- Stiffens the thin steel roof of a 15 kg cabinet that is carried by a handle in that roof. 800 a year.
- Datum: middle of the roof's underside; x across the cabinet, y to the rear, in mm.
- Roof: 1.5 mm steel, flat out to x ±137, where stiff bevels begin. The rib is fixed under it, and the top must stay smooth.
- Two ribs run along x, centred on y ±61.
- Between them hangs the handle's pan. Its rim reaches y ±48, and its corners push up on the roof at x ±50.
- Load: 250 N upward at y 25.5. The rear rib takes (25.5 + 61) / 122 = 71%, or 177 N, half of it towards each end.
- Below, mains wires run about 14 mm under the roof.

The roof is thin sheet and bends easily round the handle, so each rib must carry its share out to the stiff bevels. Depth is what counts: a flat strip 22 mm wide and 1.5 mm thick has a section modulus of 8.25 mm³ and would see 89 x 87 / 8.25 = 940 MPa.

Folded to a channel 22 mm wide and 12 mm high, the same sheet has 105 mm³. With 89 N at each end and 87 mm from the pan's corner to the bevel, the stress is 89 x 87 / 105 = 74 MPa, well below the yield of mild steel.

- Height: 12 mm leaves about 2 mm over the mains wires.
- Width: 22 mm, which clears the pan's rim by 2 mm and leaves 16 mm of flat web for spot welds.
- Length: 270 mm, ending about 2 mm short of the bevels' bends.

It is laser-cut and bent from DC01 steel, which spot welds well to the roof, and is powder coated with it.

CAD program (build123d, mm):

```python
"""Roof rib, drawn upside down about its own middle: the web's face on z = 0 lies against the roof, and the flanges hang down from it."""

import math
from build123d import *

SHEET = 1.5
BEND_R = 1.5
BEND_OUT = BEND_R + SHEET
ROOF_RIB_L = 270
ROOF_RIB_W = 22
ROOF_RIB_H = 12
UP = (Align.CENTER, Align.CENTER, Align.MIN)


def edge(x, y, z, heading):
    """A sheet's edge where a bend starts: on its underside, with y leading out of the sheet."""
    return Plane((x, y, z), Vector(0, -1, 0).rotate(Axis.Z, heading), (0, 0, 1))


def flange(start, width, angle, length, leg=None, thickness=SHEET, radius=BEND_R):
    """Adds a bend (positive: upward) and its leg to the piece in hand, and gives the leg's far edge. leg: its widths at root and end."""
    centre = start.from_local_coords((0, 0, radius + thickness if angle > 0 else -radius))
    pivot = Axis(centre, start.x_dir * math.copysign(1, angle))
    with BuildSketch(Plane(start.origin, start.x_dir, -start.y_dir)) as cut:
        Rectangle(width, thickness, align=(Align.CENTER, Align.MIN))
    revolve(cut.sketch, pivot, abs(angle))
    bent = Plane(centre + (start.origin - centre).rotate(pivot, abs(angle)), start.x_dir, start.z_dir.rotate(pivot, abs(angle)))
    root, end = leg or (width, width)
    with BuildSketch(bent) as face:
        Polygon((-root / 2, 0), (root / 2, 0), (end / 2, length), (-end / 2, length), align=None)
    extrude(face.sketch, thickness)
    return Plane(bent.from_local_coords((0, length, 0)), bent.x_dir, bent.z_dir)


web = ROOF_RIB_W - 2 * BEND_OUT
with BuildPart() as rib:
    Box(ROOF_RIB_L, web, SHEET, align=UP)
    for side in (-1, 1):
        flange(edge(0, side * web / 2, 0, side * 90), ROOF_RIB_L, 90, ROOF_RIB_H - BEND_OUT)

result = rib.part
```
